- It holds a small robot's drive motor and the inner ends of its gear shafts.
- Datum: the wheel axis at the robot's middle plane; x rearward, z outward. The opposite drive starts at z 0.
- Motor: 32.8 mm across, 20 long, R1 front edge, 6 mm boss, two M2 threads 16 mm apart. Its axis is at x 27.75, its front at z 26.5.
- Behind it: a 30 mm encoder board at z 4.6 to 5.6, with a tab 14 wide. On the tab's outer face stands a socket 13.9 wide and 4.8 high, facing rearward with its mouth at x 52.15. A cap 36.4 mm across closes the end at z 1.5.
- The outer gear shell meets it at z 28, from x −10.5 to 40, 24 mm high. Its bosses for four 2.2 × 9.5 mm tapping screws end at z 40.5, 1.5 mm below the screws' heads, at x −6.5 and 36, y ±8.
- Output bush 3 × 6 × 3 from z 27.5, under 75 N.
- Fixed 2 mm gear pins at x 18.5 and 9.25; the lowest gears on them start at z 29.8 and 32.1.
- A stalled motor gives off 3.2 W. 40,000 a year.

Motor, pins and bush must keep their distances to each other, so one piece locates them all. PBT-GF30 holds its size beside a warm motor. The mould parts at the plate: the core forms the barrel, the cavity the gear side.

A 1.5 mm plate carries the motor by its boss and two screws. The barrel round it is 37 mm across outside at the plate, and its bore opens from the floor to 33.7 mm at its mouth, so the motor drops in. An R0.8 corner at its floor strengthens the root and stays inside the motor's R1 edge. A window at the mouth lets the encoder's socket out through the wall, so its plug goes in outside the barrel.

On the gear side, the pins are pressed into blind seats 0.02 mm under size, so grease can't creep out along them. The tops of these posts end 0.1 mm below the gears and act as their thrust faces. The output bush has a 9 mm boss, and four slim posts rise to z 40.5 to take the case screws.

The block beside the barrel has two pockets from the gear side. Left solid between them, under the pin at x 9.25, it would be about 4.5 × 6 mm, three times the plate's thickness, and would sink or form voids. So a notch from the barrel side, y −1.5 to 1.5, open at the block's front, runs back to the barrel's outside and up to z 26.5; that leaves walls of 1.6 to 1.9 mm round it, and the core draws out past the barrel.

The model, in CadQuery:

```python
"""Motor housing."""

from math import radians, tan
import cadquery as cq

MODULE = 0.5
PINION_TEETH = 12
WHEEL_TEETH = 25
CENTRES = MODULE * (PINION_TEETH + WHEEL_TEETH) / 2
MOTOR_X = 3 * CENTRES
GEAR_Z = 29.8
GEAR_STEP = 2.3
END_FLOAT = 0.1
PIN_D = 2
PIN_PRESS = 0.02
PIN_BOSS_D = 4.4
PIN_Z = (27.3, 29)  # floors of the pins' blind seats
CASE_FRONT, CASE_REAR, CASE_H, CASE_WALL = -10.5, 40, 24, 1.5
MOTOR_FACE_Z = 26.5
CASE_Z = MOTOR_FACE_Z + CASE_WALL
CASE_SCREWS = [(x, y) for x in (-6.5, 36) for y in (-8, 8)]
CASE_POST_Z = 40.5
BARREL_D = 37
BARREL_END_Z = 1.5
BARREL_MOUTH = 33.7
BLOCK_FRONT, BLOCK_H, BLOCK_Z = 6.5, 20, 15
BLOCK_NOTCH = 3
MOTOR_BOSS_D = 6
MOTOR_SCREW_Y = 8
ENCODER_Z = 5.6
INNER_BUSH = (3, 6, 3)
INNER_BUSH_Z = 27.5
DRAFT = 1
RIB_DRAFT = 0.6
LEAD_IN = 0.3
INSIDE_R = 0.8
TAPPING_PILOT = 1.7
TAPPING_BOSS = 4.4
SOCKET_W = 13.9
SOCKET_H = 4.8


def posts(points, d, z0, z1, angle=0.0):
    """Round bosses or holes, d across at z0 and narrowing toward z1."""
    height = abs(z1 - z0)
    base, way = cq.Vector(0, 0, z0), cq.Vector(0, 0, 1 if z1 > z0 else -1)
    if angle:
        post = cq.Solid.makeCone(d / 2, d / 2 - height * tan(radians(angle)), height, base, way)
    else:
        post = cq.Solid.makeCylinder(d / 2, height, base, way)
    return cq.Workplane("XY").pushPoints(points).eachpoint(lambda loc: post.moved(loc))


def lead_in(points, d, z, way):
    """Chamfers the mouths of holes that run from z in that direction."""
    return posts(points, d + 2 * LEAD_IN, z, z + way * (LEAD_IN + 0.2), 45)


def panel(x0, x1, width, z0, z1, angle=DRAFT, radius=0):
    """A block from x0 to x1, drawn out from z0 and narrowing toward z1."""
    sketch = cq.Sketch().rect(x1 - x0, width)
    if radius:
        sketch = sketch.vertices().fillet(radius).reset()
    return (
        cq.Workplane("XY", origin=((x0 + x1) / 2, 0, z0))
        .placeSketch(sketch)
        .extrude(z1 - z0, taper=angle)
    )


PINS = [(2 * CENTRES, 0), (CENTRES, 0)]
motor, bush_top = [(MOTOR_X, 0)], INNER_BUSH_Z + INNER_BUSH[2]

housing = (
    cq.Workplane("XY", origin=((CASE_FRONT + CASE_REAR) / 2, 0, MOTOR_FACE_Z))
    .rect(CASE_REAR - CASE_FRONT, CASE_H)
    .extrude(CASE_WALL)
    .edges("|Z")
    .fillet(0.8)
)
housing = housing.union(panel(BLOCK_FRONT, MOTOR_X - 8, BLOCK_H, MOTOR_FACE_Z, BLOCK_Z, radius=0.8))
# Notch that keeps the block from being solid between its pockets; the barrel, added next, closes its back
housing = housing.cut(panel(BLOCK_FRONT - 1, MOTOR_X, BLOCK_NOTCH, BLOCK_Z, MOTOR_FACE_Z, RIB_DRAFT))
housing = housing.union(posts(motor, BARREL_D, CASE_Z, BARREL_END_Z, RIB_DRAFT))
bore = (
    posts(motor, BARREL_MOUTH, BARREL_END_Z, MOTOR_FACE_Z, RIB_DRAFT)
    .faces(">Z")
    .edges()
    .fillet(INSIDE_R)  # the barrel's floor, inside the can's R1 corner
)
housing = housing.cut(bore)
# Window for the encoder's socket
housing = housing.cut(
    panel(MOTOR_X + 10, MOTOR_X + BARREL_D, SOCKET_W + 1.2, BARREL_END_Z, ENCODER_Z + SOCKET_H + 0.4)
)

# Gear side
housing = housing.union(posts(CASE_SCREWS, TAPPING_BOSS + 0.2, CASE_Z, CASE_POST_Z, RIB_DRAFT))
housing = housing.union(posts([(0, 0)], INNER_BUSH[1] + 3, CASE_Z, bush_top))
for k, (pin, floor) in enumerate(zip(PINS, PIN_Z)):
    top = GEAR_Z + k * GEAR_STEP - END_FLOAT
    housing = (
        housing.union(posts([pin], PIN_BOSS_D, CASE_Z, top))
        .cut(posts([pin], PIN_D - PIN_PRESS, top, floor))
        .cut(lead_in([pin], PIN_D - PIN_PRESS, top, -1))
    )
housing = housing.cut(posts([(0, 0)], INNER_BUSH[1] - 0.04, bush_top, INNER_BUSH_Z))
housing = housing.cut(lead_in([(0, 0)], INNER_BUSH[1], bush_top, -1))
housing = housing.cut(posts(CASE_SCREWS, TAPPING_PILOT + 0.15, CASE_POST_Z, CASE_Z, RIB_DRAFT))

pocket = (
    cq.Workplane("XY", origin=(0, 0, CASE_Z))
    .placeSketch(
        cq.Sketch()
        .polygon([(8, 3), (10, 3), (12.2, 8.5), (8, 8.5), (8, 3)])
        .vertices()
        .fillet(0.6)
        .reset()
    )
    .extrude(BLOCK_Z + CASE_WALL - CASE_Z, taper=RIB_DRAFT)
)
housing = housing.cut(pocket).cut(pocket.mirror("XZ"))

housing = housing.cut(posts(motor, MOTOR_BOSS_D + 0.1, CASE_Z, MOTOR_FACE_Z))
housing = housing.cut(
    posts([(MOTOR_X, y) for y in (-MOTOR_SCREW_Y, MOTOR_SCREW_Y)], 2.2, CASE_Z, MOTOR_FACE_Z)
)

result = housing
```
